- Fills the step between a prosthetic hand's palm and its wrist plate, and backs the plate where it rubs.
- Datum: the plate's upper face; heights run toward the hand.
- The palm has a round spigot, 35 mm across, that reaches down to 0, with a 0.5 mm chamfer at that end. The palm's flat underside is at 6.5 mm.
- The plate is 1.5 mm steel, 47 mm across. Under it lies a friction washer, 33 mm inside and 39.6 outside, pressed up with 710 N.
- The wrist collar's recess round the plate is 48 mm across.
- Visible, touched by hands, dry.
- 20 are needed each year.

The spigot alone backs the plate only out to 17 mm radius, while the washer presses from 16.5 to 19.8. This ring closes most of that gap: its lower face is flat from 17.7 to 20.5 mm, so the thin plate is supported over the washer's outer part too. Even if the ring took all 710 N, the pressure would be 710 / 336 mm² = 2 MPa, which suits nylon.

It is therefore printed in PA12 powder and dyed black, without tooling. The bore is 35.4 mm, 0.2 a side over the spigot, with a small chamfer at the palm end to start it. The height is 6.5 mm, the full step.

Outside it widens from 41 mm at the plate to 42.6 at the palm, with a rounded upper edge. That stays clear of the collar's recess as the hand turns.

CAD program (FreeCAD, mm):

```python
"""Wrist holder. Z runs toward the hand; the plate's upper face, the datum of the heights, lies at Z = -1.5."""

import FreeCAD as App
import Part
from FreeCAD import Vector

SHELL_PLAY = 0.2
WEB_TOP = -4
FRICTION_WASHER = (33, 39.6, 1)
PLATE_T = 1.5
PLATE_UNDER = WEB_TOP + FRICTION_WASHER[2]
PLATE_TOP = PLATE_UNDER + PLATE_T
PALM_BASE, SPIGOT_D, HOLDER_R = 5, 35, 21.5


def top_edge(shape, radius):
    """The circular edge of that radius at the palm's base."""
    return [e for e in shape.Edges
            if isinstance(e.Curve, Part.Circle)
            and abs(e.Curve.Radius - radius) < 1e-4
            and abs(e.Curve.Center.z - PALM_BASE) < 1e-4]


r = SPIGOT_D / 2 + SHELL_PLAY
height = PALM_BASE - PLATE_TOP
base = Vector(0, 0, PLATE_TOP)

holder = Part.makeCone(HOLDER_R - 1, HOLDER_R - 0.2, height, base)
holder = holder.cut(Part.makeCylinder(r, height, base))
holder = holder.makeFillet(1, top_edge(holder, HOLDER_R - 0.2))
holder = holder.makeChamfer(0.5, top_edge(holder, r))

result = holder
Part.show(result)
```
